In our emptying station a dust bag stands over a flat foam filter, and the suction motor draws air down through both. Design the piece that holds the filter down and keeps the bag off it.

The filter is 104 × 88 × 5 mm and lies inside a raised ring on the chamber floor. The ring's outside is 107 × 91 mm with R 11.5 corners, and its top is level with the filter's top; call that z = 0. The ring can be gripped down to z = −3. Ribs on the chamber walls leave 120 × 105 mm clear around it.

A full bag is pressed down with up to 20 kPa while the motor runs, for some seconds at a time. Air must still reach the whole filter. The user lifts the piece out by hand to change the foam. Yearly need: 200,000.

A bag sucked flat on the filter would choke it, so the bag needs a few high, narrow supports. I use eight bars, 1.5 mm thick at a 12 mm pitch, with 10.5 mm between them. They stand 8 mm high. That is 6 mm above the surrounding frame, so air can also enter from the sides under the bag.

A bar crosses the 82 mm opening, but the frame bears on the ring, whose inner edges lie 88 mm apart. At 20 kPa the bar carries 0.24 N/mm, so its moment is 0.24 × 88² / 8 = 232 N mm. Its section modulus is 16 mm³, which gives 14.5 MPa. ABS stands that for some seconds. One low cross bar ties the bars in the middle.

It is the sag that sets the bars' height. Bars 5.5 mm high are strong enough, at 31 MPa, but too limp. With I = 20.8 mm⁴ and E = 2300 MPa, such a bar sags 5 × 0.24 × 88⁴ / (384 × 2300 × 20.8) = 3.9 mm, and the soft foam under it hardly helps. That leaves the bag 1.6 mm above the middle of the filter, less its own sag between the bars, so it may choke the filter there. At 8 mm, I is 64 mm⁴ and a bar sags 1.3 mm. The bag then stays 6.7 mm above the middle of the filter, less its sag between the bars.

The frame has a skirt 1.8 mm thick that reaches 3 mm down over the ring. Both are drafted alike, with 0.26 mm between them all round. A press of a few hundredths of a millimetre can't be relied on here: over 107 mm the shrinkage of each moulding scatters by some 0.2 mm, so one grid lies loose and another jams. The two together can take 0.4 mm of the 0.52 mm that the skirt has to spare over the ring's length, so every grid goes on. Its outside, 111.2 × 95.2 mm, passes between the ribs on the chamber walls. The grid lies loose on the ring, kept in place by its skirt and held down by the air and the bag, and lifts off by hand. All faces draw in one direction, so it moulds without slides.

The model in CadQuery (millimetres):

```python
"""Filter grid. Lies loose over the filter's ring; the bag rests on its bars, and air passes between them.

Drawn at its place in the station: the ring's top, the brief's z = 0, lies at z = 320.5 here, and the filter's middle at x = 0, y = 154.
"""

import math
import cadquery as cq

DRAFT = 0.7
WALL, FLOOR = 2.0, 2.5
BAG_FLOOR = 310
MOTOR_Y = 154
MOTOR_FILTER = (-52, 52, 110, 198)
MOTOR_FILTER_T = 5
FILTER_RIBS = 3
GRID_HIGH = 8  # lower bars sag too near the filter under a full bag
RIB_DRAFT = 0.55

FILTER_SEAT = BAG_FLOOR + FLOOR + FILTER_RIBS
GRID_SEAT = FILTER_SEAT + MOTOR_FILTER_T

x0, x1, y0, y1 = MOTOR_FILTER


def pad(by, z0, z1, r, draft=DRAFT):
    """The filter's rectangle grown by a margin, true to size at z0; it narrows towards z1."""
    face = cq.Sketch().rect(x1 - x0 + 2 * by, y1 - y0 + 2 * by).vertices().fillet(r)
    return cq.Workplane("XY", origin=(0, MOTOR_Y, z0)).placeSketch(face).extrude(z1 - z0, taper=draft)


def ribs(length, width, high, count=1, pitch=1):
    """Ribs standing on the seat, length (x) by width (y) at their tips and wider at the root."""
    spread = 2 * high * math.tan(math.radians(RIB_DRAFT))
    return (
        cq.Workplane("XY", origin=(0, MOTOR_Y, GRID_SEAT))
        .rarray(pitch, 1, count, 1)
        .rect(length + spread, width + spread)
        .extrude(high, taper=RIB_DRAFT)
    )


# the skirt clears the ring by 0.26 all round, for the scatter of shrinkage
grid = (
    pad(3.6, GRID_SEAT - 3, GRID_SEAT + WALL, 13.6)
    .cut(pad(1.8, GRID_SEAT - 3, GRID_SEAT, 11.8))
    .cut(pad(-3, GRID_SEAT, GRID_SEAT + WALL, 7, draft=0))
    .union(ribs(1.5, y1 - y0 - 2, GRID_HIGH, count=8, pitch=12))
    .union(ribs(x1 - x0 - 2, 2, WALL))
)

result = grid
```
